In a toy walker that a child assembles, this part carries the torque from the gearbox to a gear outside. Distances count from the gearbox's outer face, outward positive.

- Gearbox sleeve: a cross-shaped socket for a 6 mm axle with 2 mm ribs, from -1.7 to -11 mm. The sleeve floats 0.2 mm either way along its axis. The box's opening is 6.8 mm.
- A frame lies on the box. Its hole is 7.2 mm, with a counterbore facing the box, 8 mm wide and 1.1 mm deep.
- Gear: the same cross-shaped bore from 11 to 16.4 mm, then a lip of 5.36 mm bore up to 18 mm, then an open recess of 7.6 mm.
- Torque: 0.05 N m running, 0.09 stalled, both ways, at 84 rpm.
- It must not creep in or out once the frame is on.
- The gear goes on and comes off by hand, with at most 40 N.
- 50,000 a year, used indoors.

The sockets fix the cross section; what remains is how the axle stays put and how it keeps the gear. A collar 7.7 mm across and 0.8 mm thick lies in the frame's 1.1 mm counterbore. It is trapped there once the frame is pegged on, with 0.3 mm of play.

At the gear's end, two opposite ribs are slit into legs 1.15 mm thick and 5 mm long, with barbs that stand 0.35 mm proud of a 5.3 mm neck. The barbs' crests lie 4.4 mm from the legs' roots and must give 0.32 mm to pass the lip. That strains the legs by about 1.5 x 1.15 x 0.32 / 4.4² = 2.9 %, which acetal can take repeatedly. The push is an estimated 20 N, to be tested.

Length is 30 mm: 11 inside the gearbox and 19 outside. At stall the plain cross sees about 7 MPa in shear.

It is moulded lying down, with one pair of ribs along the mould's pull, so no slide is needed.

The part in OpenSCAD (millimetres):

```openscad
// Motor axle. z = 0 is its gear end, 19 mm outside the gearbox's face; z runs in toward the gearbox.

$fn = 96;
eps = 0.01;

MOUTH_DEPTH = 1.1;
AXLE = 6;                        // cross axle of the building system
AXLE_RIB = 2;
CRANK_AXLE = 68;
MOTOR_AXLE = 30;
BARB = 0.35;                     // at a gear, two ribs of an axle end in barbed legs of 6 N each: on and off with some 20 N
BARB_LEG = 1.15;
BARB_LEG_L = 5;
BARB_AT = 1;
NECK_D = AXLE - 2 * BARB;        // the axle's end behind its barbs, which lies in a lip of the gear's bore
NECK_L = 2.6;
PLAY = 0.2;
BOX_Y = 15;                      // half the box's width
COLLAR_D = 7.7;                  // keeps the motor axle between the box and the frame's counterbore
COLLAR_T = 0.8;
COLLAR_AT = CRANK_AXLE / 2 - BOX_Y - MOUTH_DEPTH / 2;

rib = AXLE / 2;
neck = NECK_D / 2;
catch = BARB_AT - PLAY / 4;
shoulder = NECK_L + PLAY / 4;


// Half the axle's lengthwise section, with a neck at the gear end.
module necked(length) {
    polygon([
        [0, 0], [neck - 0.15, 0], [neck, 0.3], [neck, shoulder],
        [rib, shoulder + rib - neck], [rib, length - 0.5],
        [rib - 0.5, length], [0, length]
    ]);
}

module barb() {
    polygon([[0, 0], [neck - 0.15, 0], [rib, catch - BARB], [neck, catch], [0, catch]]);
}

// One of the two bars of the cross axle, along x.
module cross_bar(length, barbed = false) {
    intersection() {
        rotate_extrude() {
            necked(length);
            if (barbed) barb();
        }
        translate([-AXLE, -AXLE_RIB / 2, -1])
            cube([2 * AXLE, AXLE_RIB, length + 2]);
    }
}

// Frees the barbed legs from the core of the axle.
module slits() {
    for (way = [0, 1])
        mirror([way, 0, 0])
            translate([AXLE_RIB / 2 - eps, -AXLE, -1])
                cube([rib - BARB_LEG - AXLE_RIB / 2 + eps, 2 * AXLE, BARB_LEG_L + 1]);
}

// A cross axle along z, which carries a gear at z = 0.
module cross_axle(length) {
    difference() {
        cross_bar(length, barbed = true);
        slits();
    }
    rotate([0, 0, 90]) cross_bar(length);
}


union() {
    cross_axle(MOTOR_AXLE);
    translate([0, 0, COLLAR_AT - COLLAR_T / 2])
        cylinder(d = COLLAR_D, h = COLLAR_T);
}
```
